- The right-hand bracket of a folding wheelchair joins seat, backrest and armrest, and turns 138.5° on the frame.
- Datum: fold axis, at the outer face of a 5 mm steel plate that turns with the bracket. x forward, y up, z outward.
- Fold pin: 14 mm, right through.
- Seat pivot (−38, −4) and backrest pivot (−70, 33): M8 screws from inside, through the plate.
- Fold link: on an 8 mm pin at (−18, −24), moving between z = 1 and 5; the flange of its bush, 15 mm across, reaches z = 5.9.
- Armrest arm: turns on the fold pin, hub 58 mm across, inner face at z = 33, pressed on with 2,400 N. In use, its front edge needs a rest from (35, 32) to (40, 56). Its upward swing ends on a 10 mm pin at (13, −14).
- A 5 mm lead passes from (−42, 24) in the plate to the arm's hub.
- Loads: 750 N on the seat pivot; 3.3 kN on the arm's rest when the rider pushes himself up by the armrest's front end.
- 3,000 a year, outdoors.

Five axes at different depths have to stay parallel in one piece. That suits a die casting in A380, drilled, reamed and tapped in one jig.

The body is a tray 18 mm deep with a 3 mm skin outside, open towards the plate. Its rim starts at z = 6, so the fold link has its gap. Bosses of 17 and 21 mm reach down to the plate at seat, backrest and fold pin. 2.8 mm ribs tie the fold pin's boss to the rim and to the arm's rest, and that rest to the backrest's boss. The seat's boss has no rib: it stands on the skin, and the steel plate screwed to it ties it to the fold pin's boss. A hub 58 mm across rises to z = 32, which leaves 1 mm for the flange of the arm's bush. The lead comes out through a 10 mm hole in it, 18 mm from the axis, where the arm's swing moves it little.

The arm rests on a lug about 24 × 13 mm, hollowed from behind to keep its walls even. 3.3 kN at 12.5 mm above its root gives about 60 MPa, against a yield of 160. The metal enters at this lug. A 5 mm hole in the heel takes a rubber button.

The part in CadQuery (millimetres):

```python
"""Bracket right.

x, y and z point as in the brief, but start at the chair's rear axle, the floor and its centre plane: the brief's datum lies at (182, 512, 232).
"""

import math
import cadquery as cq

PITCH = {3: 0.5, 4: 0.7, 5: 0.8, 6: 1, 8: 1.25, 10: 1.5}
UP = cq.Vector(0, 0, 1)
DOWN = cq.Vector(0, 0, -1)


class Bore:
    def __init__(self, kind, d, at, way, depth):
        self.kind, self.d, self.at, self.way, self.depth = kind, d, at, way, depth


def polar(r, angle):
    return cq.Vector(r * math.cos(math.radians(angle)), r * math.sin(math.radians(angle)), 0)


def heading(v):
    return math.degrees(math.atan2(v.y, v.x))


def lift(spot, z):
    p = cq.Vector(spot)
    return cq.Vector(p.x, p.y, z)


def holes(kind, d, spots, z0, z1):
    """Holes from z0 to z1, of a kind: drill, ream or tap (blind)."""
    return [Bore(kind, d, lift(p, z0), UP if z1 > z0 else DOWN, abs(z1 - z0)) for p in spots]


def carried(place, point):
    return cq.Vector((place * cq.Location(point)).toTuple()[0])


BOND = 0.03  # the seat of a stop pin, for its retaining compound
COLLAR = 1  # flange of a plain bush
WALL = 3.5  # frame castings
GROMMET_D = 10
FOLD_PIVOT = cq.Vector(182, 512, 0)  # bracket and armrest arm turn here
SEAT_PIVOT = cq.Vector(144, 508, 0)
BACK_PIVOT = cq.Vector(112, 545, 0)
LINK_TOP = FOLD_PIVOT + polar(30, -127)  # the fold link's pin
ARM_SET, ARM_RANGE = 95, (-88, 12)
LOCK_W = (227, 232)
BRACKET_W = (238, 256)
FOLD_PIN_D = 14
BRACKET_SKIN, RING_D, RING_W = 3, 58, 264
BRACKET_OUTLINE = [(92, 522, 12), (128, 492, 30), (146, 464, 30), (190, 433, 25), (227, 433, 10), (236, 460, 20), (227, 505, 80), (239, 569, 9), (190, 572, 80), (110, 570, 20), (85, 546, 14)]
BRACKET_RIBS = [((140, 462), (182, 512)), ((182, 512), (238, 450)), ((172, 440), (230, 505)), ((182, 512), (220, 546)), ((221, 562), (112, 547))]
ARM_STOP_R, ARM_STOP_ANGLE, ARM_STOP_D = 19, 312, 10  # this pin only ends the arm's way up
ARM_STOP, RING_PORT = FOLD_PIVOT + polar(ARM_STOP_R, ARM_STOP_ANGLE), FOLD_PIVOT + polar(18, 168)
PIN_FLOOR, ARM_STOP_W = 251, 239  # where the pins of the fold link and the arm end in the bracket
BRACKET_SEATS = [*holes("tap", 8, [SEAT_PIVOT, BACK_PIVOT], LOCK_W[1], LOCK_W[1] + 14),
                 *holes("ream", 8, [LINK_TOP], BRACKET_W[0], PIN_FLOOR), *holes("ream", ARM_STOP_D + BOND, [ARM_STOP], RING_W, ARM_STOP_W)]
BUMPER_AT, BUMPER_WAY, BUMPER_D = cq.Vector(89.6, 531.5, 247), polar(1, 196), 5  # a rubber button on the bracket's heel
BRACKET_HOLES = [*BRACKET_SEATS, Bore("drill", BUMPER_D, BUMPER_AT + BUMPER_WAY, BUMPER_WAY * -1, 5), *holes("ream", FOLD_PIN_D, [FOLD_PIVOT], RING_W, LOCK_W[1]), *holes("drill", GROMMET_D, [RING_PORT], RING_W, RING_W - 4)]
ARM_W = (RING_W + COLLAR, 304)
ARM_HUB_R = RING_D / 2
ARM_KNEE = cq.Vector(52, 68, 0)
ARM_EDGE = heading(ARM_KNEE) + math.degrees(math.asin(ARM_HUB_R / ARM_KNEE.Length))


def on_edge(along, out=0):
    """A place by the arm's front edge, from where it leaves the hub."""
    return polar(ARM_HUB_R + out, ARM_EDGE - 90) + polar(along, ARM_EDGE)


LUG_SPAN, LUG_THICK, LUG_W, LUG_DRAFT = (38, 62), 13, ARM_W[0] + 7, math.tan(math.radians(2))  # in use, the arm's front edge lies on this lug of the bracket
ARM_DOWN = cq.Location(FOLD_PIVOT, UP, ARM_SET + ARM_RANGE[0])
ARM_LUG = [(*carried(ARM_DOWN, on_edge(LUG_SPAN[k], out)).toTuple()[:2], 4) for k, out in ((0, 0), (0, LUG_THICK), (1, LUG_THICK), (1, 0))]


def tangents(discs):
    lines = []
    for (a, p), (b, q) in zip(discs, discs[1:] + discs[:1]):
        way = heading(b - a) + math.degrees(math.asin((p - q) / (b - a).Length))
        lines.append((a + polar(p, way - 90), b + polar(q, way - 90), way))
    return lines


def outline(points, z=0, grow=0):
    """Lines and tangent arcs through the corners, moved outward by grow."""
    lines, discs = tangents([(lift(p, z), 0) for p in points]), []
    for p, (a, b, come), (c, d, go) in zip(points, lines[-1:] + lines[:-1], lines):
        half = math.radians((go - come + 180) % 360 - 180) / 2
        inward = polar(1 / math.cos(half), come + 90 + math.degrees(half))
        r = math.copysign(min(p[2], 0.49 * min((b - a).Length, (d - c).Length) / abs(math.tan(half))), half)
        new = math.copysign(max((r + grow) * math.copysign(1, r), 0.5), r)
        discs.append((lift(p, z) + inward * (new - grow), new))
    lines, edges = tangents(discs), []
    for (_, a, way), (b, end, _) in zip(lines[-1:] + lines[:-1], lines):
        edges += [cq.Edge.makeTangentArc(a, polar(1, way), b), cq.Edge.makeLine(b, end)]
    return cq.Wire.assembleEdges(edges)


def slab(points, z0, z1, draft=2, grow=0, edge=0):
    """An outline drawn from z0 up to z1, narrowing by draft. Its far edges are rounded by edge."""
    far = grow - abs(z1 - z0) * math.tan(math.radians(draft))
    solid = cq.Solid.makeLoft([outline(points, z0, grow), outline(points, z1, far)], True)
    if not edge:
        return solid
    return cq.Workplane(obj=solid).faces(">Z").edges().fillet(edge).val()


def boss(at, d, tip, root, draft=2.5):
    """A round boss, d across at its tip; with a negative draft, a core pin from its mouth."""
    height = abs(root - tip)
    return cq.Solid.makeCone(d / 2, d / 2 + height * math.tan(math.radians(draft)), height, lift(at, tip), UP if root > tip else DOWN)


def rib(a, b, thick, tip, root, draft=2):
    a, b = lift(a, tip), lift(b, tip)
    span = (b - a).Length
    wide = thick + 2 * (root - tip) * math.tan(math.radians(draft))
    return (
        cq.Workplane(cq.Plane(origin=(a + b) * 0.5, xDir=b - a, normal=UP))
        .slot2D(span + thick, thick)
        .workplane(offset=root - tip)
        .slot2D(span + wide, wide)
        .loft(ruled=True)
        .val()
    )


def full_depth(hole):
    """How far a tap or reamer goes: a reamer runs out beyond the depth."""
    return round(hole.depth + (1 if hole.kind == "ream" else 0), 2)


def pilot(hole):
    """The drill for a hole, and how deep it goes."""
    if hole.kind == "ream":
        return round(hole.d - (0.2 if hole.d <= 13 else 0.5), 1), full_depth(hole)
    pitch = PITCH[hole.d] if hole.kind == "tap" else 0
    return round(hole.d - pitch + 0.01, 1), full_depth(hole) + pitch * 3


def mouth(hole):
    """Diameter of a hole's lead-in."""
    return hole.d + 0.8 if hole.kind == "ream" and hole.d > 7 else hole.d


def bored(hole):
    (d, deep), full, r, lead = pilot(hole), full_depth(hole), hole.d / 2, (mouth(hole) - hole.d) / 2
    profile = [(0, -0.01), (r + lead, -0.01), *[(r, lead)] * bool(lead), (r, full)]
    profile += [(d / 2, full)] * (d < hole.d) + [(d / 2, deep)] * (deep > full) + [(0, deep + 0.3 * d)]
    tool = cq.Workplane("XZ").polyline(profile).close().revolve(360, (0, 0, 0), (0, 1, 0))
    return tool.val().moved(cq.Plane(origin=hole.at, normal=hole.way).location)


def core(bores):
    """Tapered pins that lead the drills of a casting."""
    return [boss(h.at, pilot(h)[0] - 0.7, h.at.z, h.at.z + h.way.z * min(h.depth, 4 * (pilot(h)[0] - 0.7)), -2.5) for h in bores]


def bracket_casting():
    inner, outer = BRACKET_W
    under = outer - BRACKET_SKIN
    bracket = (
        cq.Workplane(obj=slab(BRACKET_OUTLINE, inner, outer, edge=4))
        .union(boss(FOLD_PIVOT, RING_D, RING_W, under))
        .union(slab(ARM_LUG, under, LUG_W, grow=LUG_DRAFT * (ARM_W[0] - under), edge=1.5))
    )
    room = slab(BRACKET_OUTLINE, inner, under, 2.5, -BRACKET_SKIN).fuse(boss(FOLD_PIVOT, RING_D - 8, RING_W - WALL, under - 1))
    ribs = [rib(a, b, 2.8, inner + 2, RING_W) for a, b in BRACKET_RIBS] + [slab(ARM_LUG, inner + 1, RING_W, -2, 1.6), rib(FOLD_PIVOT, ARM_STOP, 9, inner + 1, RING_W)]
    room = room.cut(*ribs, boss(LINK_TOP, 14, inner, RING_W), boss(ARM_STOP, 15.6, ARM_STOP_W, RING_W, 1.5))
    bracket = (
        bracket.cut(room)
        .cut(slab(ARM_LUG, inner, LUG_W - 4, 2.2, -2.8))
        .union(boss(FOLD_PIVOT, 21, LOCK_W[1], RING_W - 1, 1))
        .union(boss(SEAT_PIVOT, 17, LOCK_W[1], outer - 1))
        .union(boss(BACK_PIVOT, 17, LOCK_W[1], outer - 1))
    )
    pins = core([Bore(h.kind, h.d, h.at, h.way, under - h.at.z) if h.way.z > 0 else h for h in BRACKET_SEATS])
    pins += core([*holes("ream", FOLD_PIN_D, [FOLD_PIVOT], RING_W, 249), *holes("ream", FOLD_PIN_D, [FOLD_PIVOT], LOCK_W[1], 247)])
    for pin in pins:
        bracket = bracket.cut(pin)
    return bracket


def make_bracket_right():
    bracket = bracket_casting()
    for hole in BRACKET_HOLES:
        bracket = bracket.cut(bored(hole))
    return bracket


result = make_bracket_right()
```
